Floor of a plug's contact head: it closes the head and carries contacts into a live outlet. Casing side z = 0, middle x = 0, head from y = -8 to 100.
- Welds to the head's rim at z = 3.5: 41.6 wide outside, 37.6 inside. A sill at y = -8 to -4.6 and a bulkhead at y = 88 close the rim across the head.
- Outlet 32.8 x 51, centred at y = 56.5. Conductors 2.8 thick (sheaths 4.4) at x = ±3.5 and ±10.5, z = -11.5, bared for 13.
- Contacts at (-10.5, 58), (-3.5, 38), (3.5, 58), (10.5, 38): jaws 7.2 x 7 reaching z = -15.1, the first -16.6; tabs 11 long bear at z = 7.2, the first at 5.7.
- Earth spring is screwed down at (0, 75), z = 13.4; its leaves, 8 wide, run down at x = ±17 to z = -7.9.
- Retainer at z = 12.2, screws (-3.5, 48), (10.5, 48). Wires, 4 mm, leave toward y = 0.
- Foam seal 40.6 x 57, 3 thick, 2 when latched.
- Keys 3.5 x 4, with barbs 0.8 proud outward, snap in at (±10, 95).
- Flame-retardant; 20,000 a year.

Live jaws must reach between sheathed conductors without being touchable, so each gets its own shroud. Flame-retardant polycarbonate insulates and welds to the head.

A shroud can be little more than 9 mm wide: the next sheath starts 4.8 mm from its middle. It measures 9.1 mm at the root, tapers, and keeps walls of about 1 mm beside a 7 mm pocket. A slot from below lets the bare conductor in. Above the slot a bridge 2.1 mm wide braces the shroud and holds the jaws centred and slightly open. Guards shut the earth leaves off from the conductors and are open toward the outlet's edges.

The plate is 2 mm thick, with a skirt that stops on the casing and a seat 1.5 mm deep for the foam. Its weld face is one flat ring with a 0.3 mm ridge to melt; lips inside it place the plate in the head. A comb with 3.7 mm notches grips the 4 mm wires. Everything draws straight up or down, so the mould needs no slide.

The part in build123d (millimetres):

```python
"""Contact carrier. The head's floor, with the shrouds below and the contacts' seats above."""

from math import radians, tan
from build123d import *

BOX_W = 55
BASE_DRAFT = 1.5
DRAFT = 0.5
SHUT_OFF = 3
HEAD_W = 41.6
HEAD_L = 100
HEAD_WALL = 2
TIP_R = 6
WELD_Z = 3.5
PLATE_Z = 1.5
PLATE_Y = -8
BULKHEAD_Y = 88
RIDGE, RIDGE_W = 0.3, 0.4  # the energy directors of the ultrasonic welds, drawn unmelted
BAR_Y = 95.5
KEY_X = 10
KEY_W = 3.5
KEY_T = 4
BARB = 0.8
KEY_Y, KEY_HOLE = BAR_Y - 0.5, (KEY_W + BARB + 0.3, KEY_T + 0.3)
CONDUCTOR_Z = -11.5
ROWS, CONTACT_Z, NEUTRAL_LEAD = (38, 58), 8, 1.5  # earth touches 6.3 before home, neutral 4.7 and the phases 3.1
CONTACTS = {"N": (-10.5, ROWS[1], CONTACT_Z - NEUTRAL_LEAD), "L1": (-3.5, ROWS[0], CONTACT_Z), "L2": (3.5, ROWS[1], CONTACT_Z), "L3": (10.5, ROWS[0], CONTACT_Z)}
SITES = [(x, y) for x, y, _ in CONTACTS.values()]
SHROUD, SHROUD_TIP, SHROUD_Z, POCKET = (9.1, 11.7), (8.7, 9.4), -17.2, (7, 7.7)  # they pass the next sheaths by 0.35
SLOT_Z, BRIDGE_W = CONDUCTOR_Z + 2.8, 2.1
EARTH_Y, EARTH_Z, GUARD_X, GUARD, GUARD_Z = 75, 14, 14.15, (4.1, 12), -9.4  # guards shut the earth leaves off from the conductors, and pass the sheaths by 0.5
RETAINER_Z = 12.2
RETAINER_SCREWS = [(CONTACTS[net][0], sum(ROWS) / 2) for net in ("L1", "L3")]
WIRE_D = 4
WIRE_GRIP = 3.7
COMB_Y = 27
OUTLET_Y = 56.5
OUTLET = (40.6, 57, 3.5)
CONTACT_T = 0.8
EARTH_T, EARTH_W = 0.6, 8
SMALL_PILOT = 1.85
SMALL_BOSS = 5.2


def lean(height, angle):
    return height * tan(radians(angle))


def level(z):
    return Plane.XY.offset(z)


def drafted(sketch, plane, depth, draft=DRAFT, mode=Mode.ADD):
    """Extrudes a sketch from a plane, either way, narrowing by the draft."""
    solids = [Solid.extrude_taper(f, (0, 0, abs(depth)), draft) if draft else Solid.extrude(f, (0, 0, abs(depth))) for f in sketch.faces()]
    add([plane * (s if depth > 0 else s.mirror(Plane.XY)) for s in solids], mode=mode)


def posts(places, size, z0, z1, draft=DRAFT, mode=Mode.ADD):
    """Bosses (size: a diameter) or ribs (size: width, length) that narrow from z0 to z1."""
    with BuildSketch() as section:
        with Locations(*places):
            Rectangle(*size) if isinstance(size, tuple) else Circle(size / 2)
    drafted(section.sketch, level(z0), z1 - z0, draft, mode)


def holes(places, size, z0, z1, draft=0):
    posts(places, size, z0, z1, draft, Mode.SUBTRACT)


def ridge(size, y, z, way):
    """An energy director that runs round a rectangle."""
    width, length = size
    places = {(RIDGE_W, length + RIDGE_W): [(-width / 2, y), (width / 2, y)], (width + RIDGE_W, RIDGE_W): [(0, y - length / 2), (0, y + length / 2)]}
    for side, pair in places.items():
        posts(pair, side, z, z + way * RIDGE, 30)


def head_plan(inset, start):
    with BuildSketch() as plan:
        with Locations((0, start)):
            Rectangle(HEAD_W - 2 * inset, HEAD_L - inset - start, align=(Align.CENTER, Align.MIN))
        fillet(plan.vertices().group_by(Axis.Y)[-1], TIP_R - inset)
    return plan.sketch


def carrier_pockets():
    """The rooms of the contacts and of the earth leaves."""
    step = PLATE_Z + 0.7
    with BuildPart() as p:
        posts(SITES, (POCKET[0] + 0.6, POCKET[1] + 0.1), CONTACT_Z, step)
        posts(SITES, POCKET, step, SHROUD_Z)
        holes(SITES, (BRIDGE_W, SHROUD[1]), SLOT_Z, SLOT_Z + 3, 3)  # bridges that brace the shrouds, and hold the jaws centred and 0.2 open
        posts([(x * (GUARD_X + 0.95), EARTH_Y) for x in (-1, 1)], (3.8, EARTH_W + 1.5), WELD_Z, GUARD_Z + 1, 2.5)  # their outer edges preload the leaves
    return p.part


def conductor_slots():
    holes(SITES, (4.4, SHROUD[1] + 2), SHROUD_Z, SLOT_Z, 4)


taper, lip = SHROUD_Z + 3, HEAD_W / 2 - HEAD_WALL - 0.75
with BuildPart() as p:
    drafted(head_plan(0.25, PLATE_Y), level(WELD_Z), -WELD_Z, BASE_DRAFT)
    drafted(head_plan(2, PLATE_Y + 1.75), level(0), PLATE_Z, mode=Mode.SUBTRACT)  # leaves a skirt, which stops on the casing
    holes([(0, OUTLET_Y)], (BOX_W, OUTLET[1] + 0.4), 0, PLATE_Z)  # seat of the outlet gasket
    ridge((HEAD_W - HEAD_WALL - 0.2, BULKHEAD_Y - PLATE_Y - 1.6), (BULKHEAD_Y + PLATE_Y + 1.6) / 2, WELD_Z, 1)
    posts([(-lip, 21), (lip, 21)], (1.2, 50.8), WELD_Z, WELD_Z + 1.5)  # lips that set it in the head
    posts([(0, BULKHEAD_Y - 1.6)], (2 * lip + 1.2, 1.2), WELD_Z, WELD_Z + 1.5)
    holes([(x * (KEY_X - BARB / 2), KEY_Y) for x in (-1, 1)], KEY_HOLE, PLATE_Z, WELD_Z)
    for x, y, z in CONTACTS.values():
        posts([(x, y)], (SHROUD[0] + 0.9, SHROUD[1]), WELD_Z, z - CONTACT_T)
        sections = ((PLATE_Z, SHROUD), (taper, [side - 2 * lean(PLATE_Z - taper, DRAFT) for side in SHROUD]), (SHROUD_Z, SHROUD_TIP))
        for height, size in sections:
            with BuildSketch(level(height)):
                with Locations((x, y)):
                    Rectangle(*size)
        loft(ruled=True)
    posts([(-GUARD_X, EARTH_Y), (GUARD_X, EARTH_Y)], GUARD, PLATE_Z, GUARD_Z, SHUT_OFF)
    posts([(0, EARTH_Y)], (25.6, 1.4), WELD_Z, EARTH_Z - EARTH_T)  # bears the earth spring's back
    for places, top in (([(0, EARTH_Y)], EARTH_Z - EARTH_T), (RETAINER_SCREWS, RETAINER_Z)):
        posts(places, SMALL_BOSS, WELD_Z, top)
        holes(places, SMALL_PILOT, top, WELD_Z, DRAFT / 2)
    posts([(0, COMB_Y)], (30, 1.8), WELD_Z, RETAINER_Z)  # comb that grips the links
    holes([(x, COMB_Y) for x, _ in SITES], (WIRE_GRIP, 3), RETAINER_Z, RETAINER_Z - WIRE_D, DRAFT)
    add(carrier_pockets(), mode=Mode.SUBTRACT)
    conductor_slots()

result = p.part
```
